A controller needs proof that a lifting spindle really turns when its motor is told to. This part interrupts a light beam as the spindle rotates.

- Datum: spindle axis, and the middle plane of the light barrier's gap.
- Spindle: 8 mm steel, 2 mm lead. The part must be fixable at any height and angle, from the side, and not slip.
- Fork barrier: gap 3.1 mm wide, open towards the axis. Its arms reach in to 13.2 mm from the axis, its base lies at 21.5 mm, and the beam crosses at about 16.5 mm.
- Resolve 0.2 mm of lift or finer.
- Free height: 20 mm above the datum plane, 15 mm below.
- Speeds up to about 10 turns a second, negligible torque, occasional damp.
- 500 pieces a year.

Lift per turn is 2 mm, so twelve openings give one pulse every 0.17 mm, just inside the 0.2 mm asked for.

I turn disc and hub from one aluminium bar, which keeps the disc square to its bore. Black anodising keeps stray reflections down. The disc is 40 mm across, 1.5 mm clear of the fork's base, and 1.5 mm thick, which leaves 0.8 mm on each side in the gap.

The openings are plain 4 mm drilled holes on a 16.5 mm radius. The webs between them are about 4.5 mm, so light and dark last about equally long, and drilling is cheaper than sawn slots.

The hub is 18 mm across, well inside the fork's arms, and rises to 10 mm. Its bore is 8.05 mm. An M3 set screw enters from the side through 5 mm of wall, ten threads, and clamps at any height.

The part in FreeCAD (millimetres):

```python
"""Slotted disc."""

import math
import FreeCAD as App
import Part
from FreeCAD import Vector

SPINDLE_D = 8


def turned(*profile):
    """Revolves a (radius, z) outline about z."""
    points = [Vector(r, 0, z) for r, z in profile]
    half = Part.Face(Part.makePolygon(points + points[:1]))
    return half.revolve(Vector(0, 0, 0), Vector(0, 0, 1), 360)


DISC_R, DISC_T, HUB_R, HUB_TOP, HUB_SCREW_Z = 20, 1.5, 9, 10, 6
DISC_OUTLINE = [(0, -DISC_T / 2), (DISC_R, -DISC_T / 2), (DISC_R, DISC_T / 2), (HUB_R, DISC_T / 2), (HUB_R, HUB_TOP - 0.5), (HUB_R - 0.5, HUB_TOP), (0, HUB_TOP)]
DISC_BORE = Part.makeCylinder((SPINDLE_D + 0.05) / 2, HUB_TOP + 2 * DISC_T, Vector(0, 0, -DISC_T))
DISC_HOLES = [Part.makeCylinder(4 / 2, 2 * DISC_T, Vector(16.5 * math.cos(a), 16.5 * math.sin(a), -DISC_T))
              for a in [math.radians(30 * i) for i in range(12)]]
HUB_SCREW = Part.makeCylinder(3 / 2, HUB_R + 1, Vector(0, 0, HUB_SCREW_Z), Vector(1, 0, 0))

disc = turned(*DISC_OUTLINE)
for hole in [DISC_BORE, *DISC_HOLES, HUB_SCREW]:
    disc = disc.cut(hole)

result = disc
Part.show(result)
```
